This bench base of a gel casting set holds four open-ended trays, two by two, closes their ends while agarose at 60 °C sets, and locates two combs that each span a row of two trays. With heights taken from the surface the trays lie on, each tray is 53.6 × 60 mm outside and 10 high, with 32 mm long finger tabs 15 high at the front of its right wall and the rear of its left, which gloved fingers must reach; agarose stands up to 8 high, and the combs' beams pass at 17.25. Comb posts are 5.7 wide, 10.6 deep and 114.6 apart inside, must stand at height 1, centred 5 to 6 mm from either tray end or within 12 mm of its middle, and may be rocked with 15 N applied 36 mm above their feet; room is 140 × 140 mm, and 4,000 are needed yearly.

The trays' ends need dams and leaks need catching, so I make four closed pockets in one polycarbonate injection moulding. Each is 54.0 × 60.4 mm at the floor, which gives the tray 0.4 mm of play. The rim is 14.5 mm above the floor, under the combs' beams. The divider between neighbouring trays and the finger notches stop at 9.5 mm, still 1.5 mm above the highest agarose.

Outside each side wall the floor runs on as a ledge. Ribs 2 mm thick form slots 11.0 mm wide there, four per row, and two low rails in each carry the post at height 1. Rounded rims and ribs lead trays and posts in.

Walls and ribs draw straight up with 0.5° of draft, and the gate sits on the rear edge, clear of the underside.

The ribs take the hardest load. Rocking puts 15 × 36 / 8 = 68 N on one, just below its rounded top, which I estimate would bring the root of a rib with a free outer end to about yield. Combs may be rocked, and such ribs would have no margin left at 15 N. So a 2 mm wall joins their outer ends, 0.5 mm clear of the posts, and makes the stand 131 mm wide, where free ribs would need 127. It is 7.5 mm high, 2 mm less than the ribs, which leaves room to round the corners between them and keeps it below the finger notches.

The post bears along the rib, so even if the wall only props the outer end, 6.7 mm from the inner one, the rib's top 5 mm sees about 68 × 6.7 / 8 = 57 N·mm on 5 × 1.8² / 6 = 2.7 mm³, or 21 MPa, a third of yield. The wall's share, 3/8 of the load or 26 N, is taken 1.5 mm below the post's push. That bends the rib's outer half with 26 × 1.5 = 39 N·mm on 3.3 × 1.8² / 6 = 1.8 mm³, or 22 MPa. Even if both met in one spot, they would make 43 MPa, about two thirds of yield.

The model, in build123d:

```python
"""Stand. Z = 0 is the underside of its floor, 2 mm below the surface the trays lie on, from which the brief takes its heights."""

from build123d import *

draft_angle = 0.5
play = 0.4  # tray in pocket, post in slot; outlasts both mouldings' scatter
edge_r = 0.5  # moulded edges, and the lead-in of pockets and slots
corner_r = 0.8  # corners of pockets, slots, trays and posts
break_r = 0.3  # edges that only a glove or the gel meets
tray_w, tray_l = 53.6, 60  # round a gel of nominally 50 x 60
tray_floor = 2
comb_h = 42
comb_d = 10.6
tip_span = 38
wall, side_wall, floor = 2, 1.8, 2
pocket_w, pocket_l = tray_w + play, tray_l + play
column_pitch, row_pitch = pocket_w + wall, pocket_l + wall
basin_w = column_pitch + pocket_w + 2 * side_wall
stand_w, stand_l = 131, 2 * row_pitch + wall
rim_h, rib_h = 16.5, 11.5
tie_h = rib_h - wall  # walls that join the ribs' outer ends; the step leaves room for the rounds
notch_l, notch_offset = 22, 13.5
slot_pitch = comb_d + play + wall
comb_y = (row_pitch - slot_pitch) / 2
third_slot_y = 7
slot_ys = [-comb_y, slot_pitch - comb_y, third_slot_y, comb_y]  # from the middle of a row
row_ys = [-row_pitch / 2, row_pitch / 2]
gel_under_teeth = 1
comb_z = floor + tray_floor + gel_under_teeth + tip_span / 2
rail_z = comb_z - comb_h / 2
rail_w, rail_pitch = 1.2, 7
foot_d, foot_h, foot_pitch = 8, 0.5, 112


def upright(faces):
    """The faces that lie along a mould's pull in z."""
    return faces.filter_by(lambda face: abs(face.normal_at().Z) < 1e-6)


def level(part, z):
    """The flat faces at a height."""
    return part.faces().filter_by(Plane.XY).filter_by_position(Axis.Z, z - 0.01, z + 0.01)


def inboard(faces):
    """The edges of the stand's faces, less those on its left and right sides."""
    return [edge for edge in faces.edges() if abs(edge.center().X) < stand_w / 2 - 1]


def inside_corners(stand):
    """The upright inside edges of the pockets and comb slots."""
    return [edge for edge in stand.edges().filter_by(Axis.Z, tolerance=2 * draft_angle)
            if edge.length > rib_h / 2 and edge.is_interior]


def under_notch(point):
    """Whether a point lies on a side wall, below one of its finger notches."""
    offset = notch_offset if point.X < 0 else -notch_offset
    return column_pitch < abs(point.X) < stand_w / 2 - 2 * wall and any(abs(point.Y - row - offset) < notch_l / 2 for row in row_ys)


slots = [row + slot for row in row_ys for slot in slot_ys]
ribs = sorted({round(y + side * slot_pitch / 2, 2) for y in slots for side in (-1, 1)})
with BuildPart() as stand:
    with BuildSketch():
        Rectangle(stand_w, stand_l)
    extrude(amount=floor)
    with BuildSketch():  # ribs of the comb slots; those on the left lie opposite those on the right
        with Locations([(0, y) for y in ribs]):
            Rectangle(stand_w, wall)
    extrude(amount=rib_h)
    with BuildSketch():  # walls that join the ribs' outer ends, so that a rocked comb doesn't bend a rib to yield
        with GridLocations(stand_w - wall, 0, 2, 1):
            Rectangle(wall, stand_l)
    extrude(amount=tie_h)
    with BuildSketch():  # rails on which the comb's posts stand
        with Locations([(0, y) for y in slots]), GridLocations(0, rail_pitch, 1, 2):
            Rectangle(stand_w, rail_w)
    extrude(amount=rail_z)
    with BuildSketch():  # basin
        Rectangle(basin_w, stand_l)
    extrude(amount=rim_h)
    with BuildSketch(Plane.XY.offset(floor)):  # four pockets; the cross wall is as high as the rim
        with GridLocations(column_pitch, row_pitch, 2, 2):
            Rectangle(pocket_w, pocket_l)
    extrude(amount=rim_h, mode=Mode.SUBTRACT)
    with BuildSketch(Plane.XY.offset(rib_h)):  # low divider, and a finger notch at each outer tab
        with Locations([(0, y) for y in row_ys]):
            Rectangle(2 * wall, pocket_l)
            with Locations((column_pitch, -notch_offset), (-column_pitch, notch_offset)):
                Rectangle(2 * wall, notch_l)
    extrude(amount=rim_h, mode=Mode.SUBTRACT)
    draft(upright(stand.faces()), Plane.XY.offset(floor), draft_angle)

    notch_ends = [edge for edge in stand.edges().filter_by(Axis.X) if edge.length < wall and edge.center().Z > rib_h - 1
                  and abs(edge.center().X) > column_pitch - wall]
    fillet(notch_ends + [edge for edge in inside_corners(stand) if under_notch(edge.center())], corner_r)
    tie_edges = level(stand, tie_h).edges().filter_by(Axis.Y)
    fillet([edge for edge in tie_edges if abs(edge.center().X) < (stand_w - wall) / 2], edge_r)  # on the posts' side
    rib_tops, _, dividers = level(stand, rib_h).group_by(SortBy.AREA)
    fillet(rib_tops.edges().filter_by(Axis.X) + dividers.edges().filter_by(Axis.Y), edge_r)
    fillet(inside_corners(stand), corner_r)  # beside a full wall, the round runs on over the rib or divider
    sills = level(stand, rib_h).filter_by(lambda face: under_notch(face.center()))
    fillet(inboard(level(stand, rim_h) + sills), edge_r)  # lead-in on both sides of rim and notches
    fillet(inboard(level(stand, floor)), edge_r)  # floors wipe clean
    sides = stand.faces().filter_by(lambda face: abs(face.normal_at().X) > 0.99 and abs(face.center().X) > stand_w / 2 - 0.2)
    fillet([edge for edge in sides.edges() if edge.center().Z > 0.01], break_r)  # ends of ribs, and the walls that join them

    with GridLocations(foot_pitch, foot_pitch, 2, 2):  # feet
        Cone(foot_d / 2 - foot_h, foot_d / 2, foot_h, align=(Align.CENTER, Align.CENTER, Align.MAX))

result = stand.part
```
